A watch's mainspring lies coiled in a brass drum. This part closes the drum's open side and is one of its two bearings on the arbor.

- Drum: outside 15.40 mm; seat 14.90 mm bore, 0.30 mm deep; below it a ledge, 14.50 mm bore.
- Arbor: 1.95 mm where it passes through. A 3.60 mm shoulder stands 0.02 mm below the ledge.
- The fixed plate is 0.15 mm above the drum's rim.
- The drum turns once in 6.75 h with a side load of 2.5 N.
- In a fall (5000 g) the 0.9 g spring can strike the part with 44 N.
- A repairer must be able to open the drum and close it again.
- 100,000 a year.

A flat disc will do, 0.3 thick to lie flush with the rim. I turn and ream it from brass bar in one chucking, so that edge and bearing are true to each other, and plate it with nickel. The bore is 2.0, which gives the arbor 0.05 of play.

No screw fits here, so the disc is pressed in. At 14.93 it stretches the drum's 0.25 lip by at most 0.03/14.9 = 0.2 %, which springs back. A 0.05 chamfer leads it in. The grip is about 200 x 0.25/7.45 = 6.7 MPa on 11.7 mm², or 12 N at a friction of 0.15. That is plenty for daily running but less than the 44 N of a fall. The plate then stops the cover after 0.15, with half its thickness still in the seat.

A 0.8 notch in the edge reaches 0.4 inside the ledge, so a blade can get under and prise the cover out.

The part in OpenSCAD (millimetres):

```openscad
// Barrel cover. With a lead-in, and a notch to prise it out by.

$fn = 96;

PLAY = 0.05;
DRUM_BORE = 14.5;
COVER_D = 14.9;
COVER_T = 0.3;
COVER_HOLE = 2;
COVER_GRIP = 0.03;  // the drum's lip stretches 0.2 %, and springs back
PRY_D = 0.8;

eps = 0.01;

module disc() {
    r = (COVER_D + COVER_GRIP) / 2;
    rotate_extrude()
        polygon([
            [0, 0],
            [r - PLAY, 0],
            [r, PLAY],
            [r, COVER_T],
            [0, COVER_T]
        ]);
}

module hole(d) {
    translate([0, 0, -eps])
        cylinder(d = d, h = COVER_T + 2 * eps);
}

difference() {
    disc();
    hole(COVER_HOLE);
    translate([DRUM_BORE / 2, 0, 0])
        hole(PRY_D);
}
```
